The deck is the top of a low platform that carries a robot on a pedestal. All positions are from its centre.

- Under it stand four mild steel posts, 70 mm square with 8 mm corner radii, centred at (±515, ±515).
- Mild steel rails, 70 mm wide, run under it along x = ±515, y = ±515 and y = ±150. The deck must become one frame with posts and rails.
- The pedestal's foot, 550 mm square, is held by eight M12 bolts on a 230 mm grid: every point with x and y at −230, 0 or 230, except the centre.
- When the robot hits an end stop, the pedestal tilts with 3.6 kN·m, and one bolt pulls with up to 2 kN.
- Nothing may stick out beyond the posts.
- Indoors, in water-based paint mist. 200 a year.

The deck has to join mild steel tube, so I make it from S235, which welds to it without trouble. Bare, it would rust in the water-based mist, so it is painted with the frame after welding. It is one laser-cut plate, with its holes cut in the same pass.

The posts' outer faces lie at 515 + 35 = 550 mm, so the plate is 1,100 mm square and ends flush with them. Its corners have the posts' 8 mm radius.

The worst bolt is one midway between the rails at y = ±150, whose inner faces are 230 mm apart. A pull of 2 kN there bends the plate with 2,000 × 230 / 4 = 115 N·m. Over a strip as wide as the span, less the bolt's hole, 9.53 mm of plate sees about 35 MPa. The other bolts at y = ±230 sit 45 mm from a rail's face, which leaves room for nuts.

The eight holes are 13.5 mm, which gives the M12 bolts 1.5 mm of play to meet the pedestal's holes after welding.

CAD program (build123d, mm):

```python
"""Deck."""

import math
from build123d import *

CLEARANCE = {3: 3.4, 4: 4.5, 5: 5.5, 6: 6.6, 8: 9, 10: 11, 12: 13.5}
PLATFORM = 1100
DECK_T = 9.53
RAIL_WALL = 4
SOLE_BOLTS = 230


def corners(x, y):
    return [(x, y), (-x, y), (-x, -y), (x, -y)]


def oblong(width, height, radius, x=0, y=0):
    return [(x + u, y + v, radius) for u, v in corners(width / 2, height / 2)]


def rounded(outline):
    """A wire through corners (u, v) or (u, v, radius)."""
    points, spans = [Vector(*c[:2]) for c in outline], []
    for k, (p, c) in enumerate(zip(points, outline)):
        a, b = (points[k - 1] - p).normalized(), (points[(k + 1) % len(points)] - p).normalized()
        radius, half = c[2] if len(c) > 2 else 0, math.radians(a.get_angle(b)) / 2
        reach = radius / math.tan(half)
        spans.append((p + a * reach, p + (a + b).normalized() * (radius / math.sin(half) - radius), p + b * reach) if radius else (p,))
    edges = []
    for span, after in zip(spans, spans[1:] + spans[:1]):
        if len(span) == 3:
            edges.append(Edge.make_three_point_arc(*span))
        edges.append(Edge.make_line(span[-1], after[0]))
    return Wire(edges)


def section(outline, plane=Plane.XY):
    face = Face(rounded(outline))
    return plane * (face if face.normal_at().Z > 0 else -face)


SOLE_POINTS = [(x * SOLE_BOLTS, y * SOLE_BOLTS) for x in (-1, 0, 1) for y in (-1, 0, 1) if x or y]


def plate(outline, thickness, *openings):
    """openings: (diameter or face, points)"""
    with BuildPart() as piece:
        with BuildSketch():
            add(section(outline))
            for shape, points in openings:
                with Locations(*points):
                    add(shape, mode=Mode.SUBTRACT) if isinstance(shape, Face) else Circle(shape / 2, mode=Mode.SUBTRACT)
        extrude(amount=thickness)
    return piece.part


result = plate(oblong(PLATFORM, PLATFORM, 2 * RAIL_WALL), DECK_T, (CLEARANCE[12], SOLE_POINTS))
```
